To climb walls, a pool robot must weigh almost nothing under water. Two floats, one on each side inside the hull, must each lift 8 to 10 N at depths down to 4 m, for years in chlorinated water.

Take x from the line through the two pegs that hold the float, y from midway between the robot's axles (rear positive), z from 96 mm below the axles.

The pegs are 12 mm wide at z = 81.4, taper by 1 degree a side to z = 112, and stand at y = 85 and 140 on a cover. That cover begins at y = 56; its top is at z = 81.4 and screw heads stand 3.5 above it. The hull's wall allows 25.5 outward. Inward there is 21 beside the canister, up to y = 50, and 30 behind it. The space runs from y = -75 to 160 and from z = 24 to the deck at 187.

16,000 a year, for both sides.

Closed-cell foam at about 0.1 g/cm³ keeps lifting even if its skin is damaged, where a hollow float would fill. It is blown in a shut mould.

A lift of 9 N needs about a litre. The room over the motor cover gives only half of that, so the float has two parts. A block 50 mm wide stands over the cover, and a tongue 36 mm wide reaches forward beside the canister and down to z = 36. Together they hold 1.05 litres and lift 1.05 x 0.9 x 9.81 = 9.3 N.

The shape is symmetrical about the peg line, so one mould serves both sides. The underside over the cover is at z = 85.4, which clears the screw heads by 0.5 mm. Two tapered holes are 0.4 mm tighter than the pegs, so the foam grips them without fasteners. The top ends 0.3 mm under the deck, which keeps the float from rising off its pegs.

The model, in build123d:

```python
"""Float. Two of them, over the motor block and beside the canister, leave the robot about 0.5 kg under water, which its pump holds on a wall. Its middle plane is x = 0."""

import math
from build123d import *

WALL = 3.4  # wall of chassis, side frames and the flange of the motor cover
DRAFT = 1
RIM_Z = 187
BLOCK_RIM = 78
FLOAT_W = 50
TONGUE_W = 36
FLOAT_FRONT = -62
FLOAT_STEP = 52
FLOAT_REAR = 156
FLOAT_LOW = 36
FLOAT_TOP = RIM_Z - 0.3
FLOAT_PEGS, PEG_D, PEG_TOP = (85, 140), 12, 112


def tan(degrees):
    return math.tan(math.radians(degrees))


def both(half):
    """A list of (x, ...) entries, then the same mirrored in x in reverse order: a closed, symmetric run."""
    return [*half, *[(-p[0], *p[1:]) for p in reversed(half) if p[0]]]


def outline(points, grow=0.0, z=0.0, plane=Plane.XY):
    """A closed wire through counter-clockwise corners (u, v) or (u, v, radius), moved outward by grow."""
    corners, edges, ends = [Vector(p[0], p[1], z) for p in points], [], []
    for k, point in enumerate(points):
        a, b = (corners[k] - corners[k - 1]).normalized(), (corners[(k + 1) % len(points)] - corners[k]).normalized()
        turn = math.atan2(a.cross(b).Z, a.dot(b))
        out = Vector(a.Y + b.Y, -a.X - b.X).normalized()
        tip = corners[k] + out * (grow / math.cos(turn / 2))
        r = max(point[2] + math.copysign(1, turn) * grow, 0.3) if len(point) > 2 and point[2] else 0
        run = r * abs(math.tan(turn / 2))
        ends.append((tip - a * run, tip - out * math.copysign(r / math.cos(turn / 2) - r, turn), tip + b * run, r))
    for k, (start, middle, end, r) in enumerate(ends):
        if r:
            edges.append(Edge.make_three_point_arc(start, middle, end))
        edges.append(Edge.make_line(end, ends[(k + 1) % len(ends)][0]))
    return Wire(edges).transform_shape(plane.reverse_transform)


def rod(d, start, end, x=0, y=0, draft=0, plane=Plane.XY):
    """A cylinder of diameter d at start, narrowing toward end by draft."""
    at = Plane(plane.from_local_coords((x, y, start)), z_dir=plane.z_dir * math.copysign(1, end - start))
    return Solid.make_cone(d / 2, d / 2 - abs(end - start) * tan(draft), abs(end - start), at) if draft else Solid.make_cylinder(d / 2, abs(end - start), at)


def across(points, x0=-300, x1=300):
    """A side profile (y, z) drawn across from x0 to x1."""
    return Solid.extrude(Face(outline(points, 0, x0, Plane.YZ)), (x1 - x0, 0, 0))


def figure(points):
    """A face for a sketch, through corners (u, v) or (u, v, radius)."""
    return Face(outline(points))


w, t, base = FLOAT_W / 2, TONGUE_W / 2, BLOCK_RIM + WALL + 4  # clear of the screw heads on the motor cover
with BuildPart() as foam:
    with BuildSketch(Plane.XY.offset(FLOAT_TOP)):
        add(figure(both([(t, FLOAT_FRONT, 8), (t, FLOAT_STEP + 4), (w, FLOAT_STEP + 14), (w, FLOAT_REAR, 8)])))
    extrude(amount=FLOAT_LOW - FLOAT_TOP, taper=DRAFT)
    fillet(foam.edges().group_by(Axis.Z)[0], 3)
    add(across([(FLOAT_STEP - 1, FLOAT_LOW - 1), (2 * FLOAT_REAR, FLOAT_LOW - 1), (2 * FLOAT_REAR, base), (FLOAT_STEP, base, 3)]), mode=Mode.SUBTRACT)
    add([rod(PEG_D - 0.4, BLOCK_RIM + WALL, PEG_TOP, 0, y, DRAFT) for y in FLOAT_PEGS], mode=Mode.SUBTRACT)  # the foam grips its pegs

result = foam.part
```
